Closes the battery bay at the rear of a small soccer robot. Users open it at every pack change, with one screwdriver.

- Datum: midway between two M3 threads, 40 mm apart, in the frame's flat rear face; y up.
- The opening is 36 mm wide and runs from y 4.7 to the frame's top edge at y 20.5. It is open at the top.
- The frame is 50 mm wide, with 2 mm corner radii. A skid plate ends at y −10.5, and a circuit board begins at y 23.5.
- A foam block, 34 wide and 10 high, is glued to the inside, centred at y 10, and presses on the battery.
- When the robot backs into a wall, the 75 g pack pushes outward through the foam with about 20 N.
- Robot length is scarce: door and screw heads together may take 4 mm.
- 300 a year.

The door only has to cover a hole and hold back a cushioned battery, so a flat plate will do. Laser-cut 304 stainless needs no tool and no coating, and stands up to constant handling.

The push acts about 10 mm above the screws and bends the plate most at the screw line, where the holes leave 41.2 mm of its 48 mm width. At 0.8 mm thick that gives 20 × 10 / 4.4 = 45 MPa, far below yield. With a 2.4 mm pan head the stack is 3.2 mm, inside the 4 mm allowed.

The plate overlaps the opening by 6 mm on each side and stays 1 mm inside the frame's edges. Its top is flush with the frame, and it reaches 4 mm below the screw line. Corners are rounded to 2 mm for the fingers. The two holes are 3.4 mm, so the screws start easily.

The model, in build123d:

```python
"""Battery door. Origin: the middle between its screws; y points up in the robot."""

from build123d import *

FRAME_Z1 = 41
CLEAR_M3 = 3.4
GUIDE_SCREW_X, GUIDE_SCREW_Z = 20, 20.5
DOOR_W, DOOR_Z0, DOOR_T, DOOR_R = 48, 16.5, 0.8, 2
PITCH = 2.54


def grid(nx, ny, dx=PITCH, dy=PITCH, at=(0, 0)):
    return [(at[0] + (i - (nx - 1) / 2) * dx, at[1] + (j - (ny - 1) / 2) * dy) for i in range(nx) for j in range(ny)]


with BuildPart() as door:
    with BuildSketch():
        with Locations((0, DOOR_Z0 - GUIDE_SCREW_Z)):
            RectangleRounded(DOOR_W, FRAME_Z1 - DOOR_Z0, DOOR_R, align=(Align.CENTER, Align.MIN))
        with Locations(*grid(2, 1, 2 * GUIDE_SCREW_X)):
            Circle(CLEAR_M3 / 2, mode=Mode.SUBTRACT)
    extrude(amount=DOOR_T)

result = door.part
```
